A small DC motor needs its first gear, driving a greased nylon wheel of 30 teeth (module 0.8, 20°, profile shift −0.35) on an axis 16 mm away at a 3:1 reduction. Measured from the motor's mounting face, its knurled 2 mm shaft ends at 8 mm, the wheel's teeth lie between 3.4 and 6.9 mm, two 4 mm screw heads 7 mm either side of the shaft reach up to 3.24 mm, and a lid closes the space at 13 mm. The motor runs at 6,000 rpm and gives 5 mN m at stall; the yearly need is 100,000, and each gear must end up at the right height without measuring.

Ten teeth give the 3:1 reduction. A profile shift of +0.35 matches the wheel at 16 mm and thickens the feet of such small teeth. The load is slight: 5 mN m at a 4 mm pitch radius is 1.25 N.

Acetal runs well against greased nylon, and moulding gives finished teeth at no extra step.

The bore is blind. At 1.95 mm it presses onto the 2 mm knurl, and its floor stops on the shaft's end after 4.6 mm. That places the lower face at 3.4 mm, level with the wheel, and no gauge is needed. It also keeps the teeth 0.16 mm above the screw heads, which their tips just overlap.

The gear is 5.8 mm long, so the full 3.5 mm of the wheel's face is in mesh. The 1.2 mm closed end is also the place for the gate, away from teeth and bore.

The part in build123d (millimetres):

```python
"""Motor pinion. The floor of its blind bore stops on the end of the motor's shaft. Its underside is level with the first wheel's, clear over the motor screws' heads.

The underside lies on z = 0, 3.4 above the motor's mounting face. CASE_Z and LOW_Z are the heights of that face and of the underside in the whole product."""

import math
from build123d import *

RIB = 1.2
LEAD = 0.3  # lead-in chamfers
MODULE, SHIFT, BACKLASH, PRESSURE = 0.8, 0.35, 0.16, math.radians(20)
STAGES = [(10, 30), (11, 37), (12, 41)]
LOW_Z = 40.4
CASE_Z = 37
MOTOR_SHAFT = (2, 8)
PINION_BORE = 1.95
CUT = Mode.SUBTRACT


def turned(*points, rounds=()):
    """A body of revolution through (radius, height) points; rounds: (point's number, radius)."""
    with BuildPart() as body:
        with BuildSketch(Plane.XZ) as section:
            Polygon(*points, align=None)
            for k, radius in rounds:
                fillet(section.vertices().sort_by_distance((*points[k], 0))[0], radius)
        revolve(axis=Axis.Z)
    return body.part


def bore(d, mouth, floor, lead=LEAD):
    """A cored hole with a lead-in at its mouth."""
    return turned((0, mouth), (d / 2 + lead, mouth), (d / 2, mouth + math.copysign(lead, floor - mouth)), (d / 2, floor), (0, floor))


def toothed(teeth, root, flank, phase):
    """A gear's outline from its root radius and three (radius, half angle) points of a flank."""
    at = lambda r, a: (r * math.cos(a), r * math.sin(a))
    pitch, foot, tip, edges = 2 * math.pi / teeth, flank[0], flank[-1], []
    for k in range(teeth):
        mid = (k + phase) * pitch
        for side in (-1, 1):
            edges.append(Edge.make_three_point_arc(*(at(r, mid + side * a) for r, a in flank)))
            if foot[0] > root:
                edges.append(Edge.make_line(at(root, mid + side * foot[1]), at(foot[0], mid + side * foot[1])))
        edges.append(Edge.make_line(at(tip[0], mid - tip[1]), at(tip[0], mid + tip[1])))
        edges.append(Edge.make_line(at(root, mid + foot[1]), at(root, mid + pitch - foot[1])))
    return Face(Wire(edges))


def spur(teeth, pinion):
    """An involute spur outline. Pinions are shifted out and show a gap toward -x; wheels show a tooth toward +x, and give most of the backlash."""
    shift, r = (SHIFT if pinion else -SHIFT), MODULE * teeth / 2
    base, root, tip = r * math.cos(PRESSURE), r + MODULE * (shift - 1.25), r + MODULE * (shift + 1)
    involute = lambda radius: math.tan(math.acos(base / radius)) - math.acos(base / radius)
    half = (MODULE * (math.pi / 2 + 2 * shift * math.tan(PRESSURE)) - BACKLASH * (0.25 if pinion else 0.75)) / (2 * r) + involute(r)
    foot = max(base, root)
    return toothed(teeth, root, [(x, half - involute(x)) for x in (foot, foot + 0.45 * (tip - foot), tip)], (teeth + 1) / 2 % 1 * pinion)


depth = CASE_Z + MOTOR_SHAFT[1] - LOW_Z
with BuildPart() as pinion:
    extrude(spur(STAGES[0][0], True), amount=depth + RIB, dir=(0, 0, 1))
    add(bore(PINION_BORE, 0, depth), mode=CUT)

result = pinion.part
```
